A robot hand grips tool handles against its palm, which needs a soft, non-slip face. Datum: wrist face z = 0, hand's centre line x = y = 0, palm toward −x, thumb toward +y.

- The rigid shell's bed lies 1.4 mm inside the hand's outline. Mid-palm, that outline stands at x = −24.8 at z = 50, −21.6 at z = 69 and −16.8 at z = 80.
- The bed runs from the heel at z = 25 to z = 93 at mid-width, where its top edge rises toward the thumb by 0.15 mm per mm, and round both sides to x = −3.3. Edges finish flush.
- A touch sensor, 12 × 14 mm, is centred at y = −13, z = 55 with its face at x = −21.2. It sits in a 12.6 × 14.6 mm bay and must feel pressure on the pad.
- The thumb passes through an opening from y = 1 to 36 and z = 42 to 82.
- Handles bear mostly below the little finger. Nothing may stand over 1 mm proud.
- Dry rooms, greasy handles; 2,000 a year.

Handles may be greasy, so the pad is nitrile rubber, pressed in a shut mould. It is a 1.4 mm skin that fills the bed and finishes flush with the hand's outline.

A skin of even thickness would bridge the sensor's bay and press on its rim. A boss on the back therefore reaches in to the sensor's face at x = −21.2. It is about 11.8 × 13.8 mm, 0.4 mm clear of the bay all round, so pressure on the palm reaches the sensor and not the bay's walls.

Sixteen round ribs fan over the ball of the little finger, where handles bear. Each is a 0.55 mm radius bead sunk 0.1 mm, so it stands 0.45 mm proud, inside the 1 mm allowed. They are cut in the cavity and the soft rubber strips off them. The thumb's opening has drafted sides and rounded corners.

CAD program (FreeCAD, mm):

```python
"""Palm pad."""

import math
import FreeCAD as App
import Part
from FreeCAD import Vector

SEAM = 0.2
DRAFT = 1.0
HEEL_Z = 25.3
PALM = [
    (22, -22.2, 22.2, 0.0, 22.8, 0.0, -23.6, -23.6, -23.6, 2.0, 2.0),
    (25, -24.2, 24.2, 0.0, 24.2, 0.0, -24.2, -24.2, -24.2, 2.0, 2.0),
    (31, -27.0, 28.0, 0.6, 27.2, 0.0, -25.6, -24.8, -25.2, 2.2, 2.1),
    (40, -31.2, 33.2, 1.8, 30.5, 0.0, -26.4, -25.0, -25.5, 2.4, 2.2),
    (50, -34.6, 36.9, 3.0, 32.8, 0.0, -26.6, -24.8, -25.0, 2.6, 2.3),
    (58, -36.6, 38.9, 4.0, 33.6, 0.1, -25.7, -24.0, -24.5, 2.7, 2.5),
    (69, -38.8, 40.8, 5.3, 34.4, 0.5, -22.4, -21.6, -23.0, 2.8, 2.85),
    (80, -40.7, 42.2, 6.4, 34.9, 1.2, -16.7, -16.8, -21.5, 2.9, 3.05),
    (89, -42.0, 42.9, 7.4, 35.2, 2.4, -10.9, -10.2, -17.0, 3.0, 3.2),
    (96, -42.5, 43.3, 9.0, 35.3, 4.2, -5.7, -6.0, -14.0, 3.2, 3.4),
    (102, -42.6, 43.6, 9.7, 35.1, 7.4, -2.6, -3.4, -11.2, 3.4, 3.5),
    (109, -42.4, 43.8, 9.7, 33.9, 12.0, -0.8, -0.4, -2.6, 3.8, 3.6),
    (115, -42.4, 43.9, 9.7, 31.8, 12.0, 0.0, 1.2, 1.0, 4.0, 3.8),
    (126, -42.4, 43.9, 9.7, 28.0, 12.0, 0.2, 1.5, 1.5, 4.0, 3.9),
]
PALM_Z, BACK_CAMBER, INDEX_FULLNESS, BALLS_Y = (23.0, 123.0), (1.2, 3.5), 0.9, (-16.0, -2.0, 20.0)
RING_STEP = 10
PAD_T = 1.4
PAD_EDGE_X, PAD_TOP, PAD_SLOPE = -3.3, 92.9, 0.15
THUMB_WINDOW = ((4.4, 48.0), (11.0, 41.8), (26.0, 41.8), (34.8, 48.0), (36.4, 58.0), (35.6, 69.0), (29.5, 76.5), (21.0, 81.8), (7.5, 81.2), (3.6, 77.5), (0.9, 62.0))
THUMB_WINDOW_X = -6.5
RIB_AXIS_Y, RIB_R, RIB_SINK = -2.0, 0.55, 0.1
PAD_RIBS = [
    ((73, 83.0), (76, 81.1), (78, 79.2)), ((68, 83.5), (72, 78.1), (78, 73.3)), ((61, 85.5), (64, 78.4), (70, 72.6), (76, 67.8)),
    ((53, 86.0), (56, 77.2), (65, 69.6), (75, 62.9)), ((45, 86.5), (49, 73.8), (60, 65.7), (73, 58.4)), ((37, 87.0), (43, 69.5), (56, 60.9), (69, 54.1)),
    ((28, 87.0), (37, 66.0), (52, 55.9), (66, 50.2)), ((19, 87.0), (28, 65.5), (47, 52.0), (63, 46.1)), ((10, 86.0), (20, 64.0), (44, 47.5), (60, 42.3)),
    ((8, 70.0), (24, 53.5), (44, 43.2), (58, 38.8)), ((7, 60.0), (26, 46.0), (45, 38.8), (58, 35.5)), ((6, 52.0), (26, 41.2), (45, 35.2), (56, 32.8)),
    ((5, 45.0), (26, 36.4), (42, 32.2), (51, 30.5)), ((3, 39.5), (26, 32.4), (38, 29.9), (45, 28.6)), ((0, 35.0), (18, 30.6), (33, 27.6)), ((-2, 31.2), (8, 29.2), (18, 27.5)),
]
WEB_X = (5.4, 7.4)
PALM_SENSOR_AT, PALM_SENSOR, PALM_SENSOR_X = (-13.0, 55.0), (1.6, 12.0, 14.0), -19.6


def polar(radius, angle):
    return radius * math.cos(math.radians(angle)), radius * math.sin(math.radians(angle))


def tan(angle):
    return math.tan(math.radians(angle))


def along(rows, at):
    """The row at that place, on curves that pass through the given rows and never overshoot them."""
    keys = [row[0] for row in rows]
    rates = [[(v - u) / (t - s) for u, v in zip(a, b)] for a, b, s, t in zip(rows, rows[1:], keys, keys[1:])]
    slopes = [rates[0], *([2 * p * q / (p + q) if p * q > 0 else 0 for p, q in zip(a, b)] for a, b in zip(rates, rates[1:])), rates[-1]]
    k = max(min(sum(key <= at for key in keys) - 1, len(rows) - 2), 0)
    h = keys[k + 1] - keys[k]
    t = max(min((at - keys[k]) / h, 1), 0)
    return [(1 + 2 * t) * (1 - t) ** 2 * a + t * (1 - t) ** 2 * h * p + t * t * (3 - 2 * t) * b + t * t * (t - 1) * h * q for a, b, p, q in zip(rows[k], rows[k + 1], slopes[k], slopes[k + 1])]


def oval(angle, fullness):
    """A point of the unit superellipse: fullness 2 is a circle, 4 a square with round corners."""
    c, s = polar(1, angle)
    r = (abs(c) ** fullness + abs(s) ** fullness) ** (-1 / fullness)
    return r * c, r * s


def hoop(points):
    curve = Part.BSplineCurve()
    curve.interpolate(Points=points, PeriodicFlag=True, Parameters=[float(i) for i in range(len(points) + 1)])
    return Part.Wire([curve.toShape()])


def spline(points):
    curve = Part.BSplineCurve()
    curve.interpolate(points)
    return curve.toShape()


def outline(points, radius, x, grow=0.0):
    """A wire across the palm round corners (y, z), given counterclockwise, with the corners rounded before it grows."""
    corners = [Vector(x, y, z) for y, z in points]
    arcs = []
    for i, corner in enumerate(corners):
        before = (corner - corners[i - 1]).cross(Vector(1, 0, 0)).normalize()
        after = (corners[(i + 1) % len(corners)] - corner).cross(Vector(1, 0, 0)).normalize()
        middle = before + after
        centre = corner - middle * (radius / (1 + before.dot(after)))
        middle.normalize()
        arcs.append([centre + out * (radius + grow) for out in (before, middle, after)])
    edges = []
    for arc, following in zip(arcs, arcs[1:] + arcs[:1]):
        edges.append(Part.Arc(*arc).toShape())
        edges.append(Part.LineSegment(arc[2], following[0]).toShape())
    return Part.Wire(edges)


def drafted(points, radius, x, length):
    """A rounded outline drawn out towards -X and widening by twice the draft."""
    return Part.makeLoft([outline(points, radius, x), outline(points, radius, x - length, length * tan(2 * DRAFT))], True, True)


def palm_ring(z):
    """Points round the palm at that height: over a plain back from the little finger's side, then over the palm side."""
    _, y0, y1, mid, _, _, ball, hollow, thenar, palm_n, _ = along(PALM, z)
    points = [back_point(z, oval(a, back_fullness(z, a > 0))[1]) for a in range(-90, 91, RING_STEP)]
    for a in range(90 + RING_STEP, 270, RING_STEP):
        u, v = oval(a, palm_n)
        y = (y0 + y1) / 2 + v * (y1 - y0) / 2
        front = along([(BALLS_Y[0] - 30, ball), (BALLS_Y[0], ball), (BALLS_Y[1], hollow), (BALLS_Y[2], thenar), (BALLS_Y[2] + 30, thenar)], y)[1]
        points.append(Vector(mid + (mid - front) * u, y, z))
    return points


def knuckle_share(z):
    return min(max((z - 30) / 45, 0), 1)


def back_fullness(z, thumb_side):
    return along(PALM, z)[-1] + INDEX_FULLNESS * knuckle_share(z) * thumb_side


def back_point(z, v):
    """On the back of the hand, at that share of its half width."""
    _, y0, y1, mid, back, *_ = along(PALM, z)
    fullness = back_fullness(z, v > 0)
    back -= BACK_CAMBER[v > 0] * v * v * knuckle_share(z)
    return Vector(mid + (back - mid) * max(1 - abs(v) ** fullness, 0) ** (1 / fullness), (y0 + y1) / 2 + v * (y1 - y0) / 2, z)


def skin(ring_at, heights, depth):
    """A solid through rings at those heights, drawn in by the depth."""
    sections = []
    for z in heights:
        ring, under, over = ring_at(z), ring_at(z - 0.2), ring_at(z + 0.2)
        points = []
        for i, p in enumerate(ring):
            before, after = p - ring[i - 1], ring[(i + 1) % len(ring)] - p
            out = (before.normalize() + after.normalize()).cross(Vector(0, 0, 1)).normalize()
            points.append(p - out * (depth * math.hypot(1, (over[i] - under[i]).dot(out) / 0.4)))
        sections.append(hoop(points[-2:] + points[:-2]))
    return Part.makeLoft(sections, True, False, False, 8)


def palm_skin(depth=0.0, top=PALM_Z[1]):
    """The palm as one solid, or what lies that deep under its skin. Deeper skins run further past the ends."""
    low, high = PALM_Z[0] - depth / 4, top + depth / 4
    count = round((high - low) / 3.6)
    return skin(palm_ring, [low + (high - low) * k / count for k in range(count + 1)], depth)


palm = palm_skin()
palm_sides = [face for face in palm.Faces if isinstance(face.Surface, Part.BSplineSurface)]


def on_skin(origin, direction):
    """Where a ray from inside leaves the palm, and the skin's normal there."""
    ray = Part.Line(origin, origin + direction)
    hits = []
    for face in palm_sides:
        for point in ray.intersectCS(face.Surface)[0]:
            hits.append((Vector(point.X, point.Y, point.Z), face))
    at, face = max(hits, key=lambda hit: hit[0].dot(direction))
    return at, face.normalAt(*face.Surface.parameter(at))


def heel_line(lift=0.0):
    """The heel's edge falls both ways from x = 6.4, for draft."""
    ridge = sum(WEB_X) / 2
    return [(x, HEEL_Z + lift - abs(x - ridge) * tan(0.7)) for x in (-45, ridge, 45)]


def under_heel(lift=0.0):
    corners = [Vector(x, -60, z) for x, z in (*heel_line(lift), (45, 10), (-45, 10))]
    return Part.Face(Part.makePolygon(corners + corners[:1])).extrude(Vector(0, 120, 0))


def pad_zone():
    """What the palm pad takes of the skin."""
    top = [(y, PAD_TOP + PAD_SLOPE * y) for y in (55, -55)]
    corners = [Vector(PAD_EDGE_X, y, z) for y, z in [(-55, 10), (55, 10), *top]]
    return Part.Face(Part.makePolygon(corners + corners[:1])).extrude(Vector(-40, 0, 40 * tan(3 * DRAFT)))


def thumb_window():
    return drafted(THUMB_WINDOW, 3.0, THUMB_WINDOW_X, 30)


def palm_sensor_bay(grow=0.0, floor=PALM_SENSOR_X):
    (y, z), (_, width, length) = PALM_SENSOR_AT, PALM_SENSOR
    a, b = width / 2 + 0.3 + grow, length / 2 + 0.3 + grow
    return drafted([(y - a, z - b), (y + a, z - b), (y + a, z + b), (y - a, z + b)], 0.6 + grow, floor, 12)


def pad_ribs():
    """Round beads that fan over the ball of the little finger."""
    ribs = []
    for path in PAD_RIBS:
        spots = [on_skin(Vector(0, RIB_AXIS_Y, z), Vector(-polar(1, a)[0], -polar(1, a)[1], 0)) for a, z in path]
        rough = spline([at for at, _ in spots])
        spots = [on_skin(Vector(0, RIB_AXIS_Y, p.z), Vector(p.x, p.y - RIB_AXIS_Y, 0)) for p in rough.discretize(Number=9)]
        spine = spline([at - normal * RIB_SINK for at, normal in spots])
        start, heading = spine.valueAt(spine.FirstParameter), spine.tangentAt(spine.FirstParameter)
        inward = spots[0][1] * -1
        # the bead's seam lies inside the pad
        circle = Part.makeCircle(RIB_R)
        circle.Placement = App.Placement(start, App.Rotation(inward, heading.cross(inward), heading, "ZXY"))
        ribs.append(Part.Wire([spine]).makePipeShell([Part.Wire([circle])], True, False))
    return ribs


def sensor_plug():
    """The pad's boss that bears on the palm sensor"""
    return palm_sensor_bay(-0.4, PALM_SENSOR_X - PALM_SENSOR[0])


pad = palm.common(pad_zone())
pad = pad.cut(palm_skin(PAD_T, 106).cut(sensor_plug()))
pad = pad.cut(under_heel(SEAM))
pad = pad.cut(thumb_window())
for rib in pad_ribs():
    pad = pad.fuse(rib)

result = pad
Part.show(result)
```
